A copper cap in the mouth of a diffusion pump is cooled through a copper arm. The arm lies flat against a copper lug on the cooled wall, and this part presses the two together.

- Distances are from the pump's axis, along the arm.
- The arm is 5 mm thick, stands 32 mm high and ends at 96 mm.
- The lug lies against one face of the arm, from 86.6 mm out to the wall. It is 10 mm thick and has no holes.
- Two M5 bolts cross the arm at 78 mm, 8 mm above and below its mid-height. A plate backs them on the arm's far side, with a spring washer under each nut. Each pulls with 500 N at most, because copper is soft.
- The wall's bore is 198 mm.
- Heat passes directly from arm to lug, not through this part.
- Fitters undo it through the inlet with hand tools.
- High vacuum with traces of silicone oil.
- 300 a year.

The bolts miss the lug, so the part works as a strap clamp. Its toe lies on the lug, its heel stands on the arm, and the bolts pull between them. The heel is 10 mm deep, the lug's thickness, so the strap lies parallel to the arm.

It need not carry heat, so stiffness matters more than conduction: 3 mm 304, laser cut and folded once with a 3 mm inside radius. It is 32 mm wide, like the arm.

The toe ends at 95 mm. It covers about 8 mm of the lug and stays clear of the wall. The heel stands from 65 to 68 mm. The two 5.5 mm holes end only 4 mm before the bend, so they are drilled after folding.

With the lug's edge and the heel as supports, the bending moment at the bolts is 1,000 x 8.6 x 11.5 / 20.1 = 4,900 N mm. Across the holes 21 mm of width is left, so the stress is 4,900 / (21 x 3² / 6) = 156 MPa, which 304 bears without yielding.

The model, in CadQuery:

```python
"""Cold clamp. A strap clamp: its heel stands on the arm, and two bolts draw its toe onto the wall lug.

It is drawn lying on its side: Y is up in the pump, the pump's axis is at x = 0 with the wall toward -X, and the lug's face is at z = 0.
"""

import cadquery as cq

ARM_H = 32
LUG_T = 10
CLAMP_T = 3
CLAMP_END = 95
CLAMP_HEEL = 65
BOLT_X, BOLT_PITCH, BOLT_HOLE = -78, 16, 5.5  # the nuts just flatten their spring washers, as the copper is soft

heel = -CLAMP_HEEL - CLAMP_T

# Sheet folded with an inside radius of one thickness.
result = (
    cq.Workplane("XZ")
    .polyline(
        [
            (-CLAMP_END, 0),
            (-CLAMP_END, CLAMP_T),
            (-CLAMP_HEEL, CLAMP_T),
            (-CLAMP_HEEL, -LUG_T),
            (heel, -LUG_T),
            (heel, 0),
        ]
    )
    .close()
    .extrude(ARM_H / 2, both=True)
    .edges(cq.selectors.NearestToPointSelector((heel, 0, 0)))
    .fillet(CLAMP_T)
    .edges(cq.selectors.NearestToPointSelector((-CLAMP_HEEL, 0, CLAMP_T)))
    .fillet(2 * CLAMP_T)
    .faces(">Z")
    .workplane(origin=(BOLT_X, 0, 0))
    .rarray(1, BOLT_PITCH, 1, 2)
    .hole(BOLT_HOLE)
)
```
